- Presses a rubber foot on the floor to park a hand-pushed lift truck.
- Heights are above the floor, with the foot down. The foot's top is at 20 mm and has an M8 stud 23 mm long. A fixed guide with a 16.5 mm bore spans 99 to 149 mm. A spring of 17 mm outside and 11 mm inside diameter must stand on the bar's top at 460 mm.
- A 9.525 mm stem enters from above, 34 mm deep at rest and 50 mm at full spring travel. A slotted spring pin, 3 × 16 mm, runs in the stem's slot 24 mm below the bar's top and must be held by the bar.
- The bar lifts 22 mm when released.
- Loads: 390 N down, and up to 234 N sideways at the floor.
- Splashed and gritty. 1,000 a year.

Sideways drag at the foot bends the bar where it leaves the guide: 234 N × 99 mm = 23 N·m. A 15.875 mm round bar takes that at 23,200 / 393 mm³ = 59 MPa, and slides in the 16.5 mm guide with 0.6 mm of play, enough for plating and grit.

The bar is 440 mm long, to fill the height between foot and spring. Its top is bored 9.7 mm for the stem and 54 mm deep, so the stem never bottoms. That leaves a 3.1 mm wall, which is also the ledge the spring stands on. A 3 mm cross hole 24 mm below the top grips the spring pin, whose 16 mm length matches the bar's diameter.

The lower end is tapped M8, 26 mm deep, for the 23 mm stud. With drilling, boring and tapping at both ends, free-cutting 11SMnPb30 suits the job. The stock diameter needs no turning outside, only zinc plating.

The part in CadQuery (millimetres):

```python
"""Brake bar. z = 0 is its lower end, 20 mm above the floor with the foot down."""

import cadquery as cq

FOOT_STUD = 23
FOOT_TAP, FOOT_DRILL = FOOT_STUD + 3, FOOT_STUD + 8
BRAKE_D = 15.875
BRAKE_L = 440
BRAKE_BORE = 9.7
BRAKE_DEEP = 54
STEM_IN = 34
CROSS_PIN = 3
CROSS_PIN_UP = 10

bar = (
    cq.Workplane("XY")
    .circle(BRAKE_D / 2)
    .extrude(BRAKE_L)
    .faces(">Z")
    .workplane()
    .hole(BRAKE_BORE, BRAKE_DEEP)
)

cross_pin = (
    cq.Workplane("XZ")
    .center(0, BRAKE_L - STEM_IN + CROSS_PIN_UP)
    .circle(CROSS_PIN / 2)
    .extrude(BRAKE_D, both=True)
)
bar = bar.cut(cross_pin)

# M8 for the foot
bar = bar.faces("<Z").workplane().hole(8, FOOT_TAP)
bar = bar.faces("<Z").workplane().hole(6.8, FOOT_DRILL)

result = bar
```
